- The lowest board in the triangular gable of a small outdoor animal house.
- Datum: the middle of the lintel's top edge.
- The opening is 600 mm wide at the lintel and rises at 30° from both sides to a peak 173 mm up.
- Lintel, posts and sloping rafters all have grooves 8.2 mm wide and 10 mm deep round the opening.
- The next board starts 62 mm above the datum. Its lower edge has a groove 2.8 mm wide and 6 mm deep at mid-thickness.
- Timber moisture varies from 11 to 20%; the board must neither split nor open a gap.
- Rain strikes the outer face; no weight rests on it.
- Two per hutch, 10,000 a year.

The surrounding grooves call for an 8 mm board. I cut it from moulded spruce with a tongue on the upper edge and a groove on the lower.

Its foot stands 8 mm into the lintel's groove, with 2 mm left below for swelling. At the top, the back shoulder stops 2 mm short of the next board, and the 2.6 mm tongue goes 4 mm into that board's groove. The gap can open and close without showing daylight. On the weather side the shoulder is cut back further, which leaves a 4 mm channel.

The board is 619 mm long at the foot, so each end enters its post by 9.5 mm. The ends are square for the lowest 13 mm, then follow the 30° slope. The sloping edges reach 9 mm into the rafters' grooves and keep 1 mm free. Two saw cuts on a standard strip make the shape.

The model, in CadQuery:

```python
"""Lower gable board. The origin is the middle of its foot, 8 mm below the lintel's top edge; y is up, and +z the weather side."""

from math import cos, radians, tan
import cadquery as cq

BAR_W = 30
TENON_T, FIT = 8, 0.2  # the board's thickness, and the play in a groove
DEEP = 10
HOUSE_W = 660
LINTEL = 860
BOARD_PITCH, CHANNEL = 70, 4  # the channel shows on the weather side
TONGUE_T, TONGUE_L = 2.6, 6
SWELL, END_PLAY = 2, 0.5  # room at each edge of a board, and at its ends
PITCH = 30
COS, TAN = cos(radians(PITCH)), tan(radians(PITCH))
HALF_SPAN = HOUSE_W / 2 - BAR_W
APEX = LINTEL + HALF_SPAN * TAN + BAR_W / COS


def board(frame_w, deep=DEEP, width=None):
    """Without a width it is a full board, with a tongue."""
    length, centered = frame_w - 2 * (BAR_W - deep + END_PLAY), (True, False, True)
    body = cq.Workplane("XY").box(length, width or BOARD_PITCH - CHANNEL, TENON_T, centered=centered)
    if not width:
        tongue = cq.Workplane("XY").box(
            length, BOARD_PITCH + TONGUE_L - SWELL, TONGUE_T, centered=centered
        )
        back = cq.Workplane("XY", origin=(0, 0, -TENON_T / 2)).box(
            length, BOARD_PITCH - SWELL, TENON_T / 2, centered=(True, False, False)
        )
        body = body.union(tongue).union(back)
    groove = cq.Workplane("XY").box(length, TONGUE_L, TONGUE_T + FIT, centered=centered)
    return body.cut(groove)


def gable_peak(row):
    """Height of the boards' apex over the lower edge of a row."""
    return APEX - (BAR_W - DEEP + SWELL / 2) / COS - (LINTEL - DEEP + SWELL + row * BOARD_PITCH)


row = 0

peak = gable_peak(row)
gable = (
    cq.Workplane("XY")
    .polyline([(-peak / TAN, 0), (peak / TAN, 0), (0, peak)])
    .close()
    .extrude(TENON_T, both=True)
)
plank = board(HOUSE_W, width=int(peak) - 2 if row == 2 else None).intersect(gable)

result = plank
```
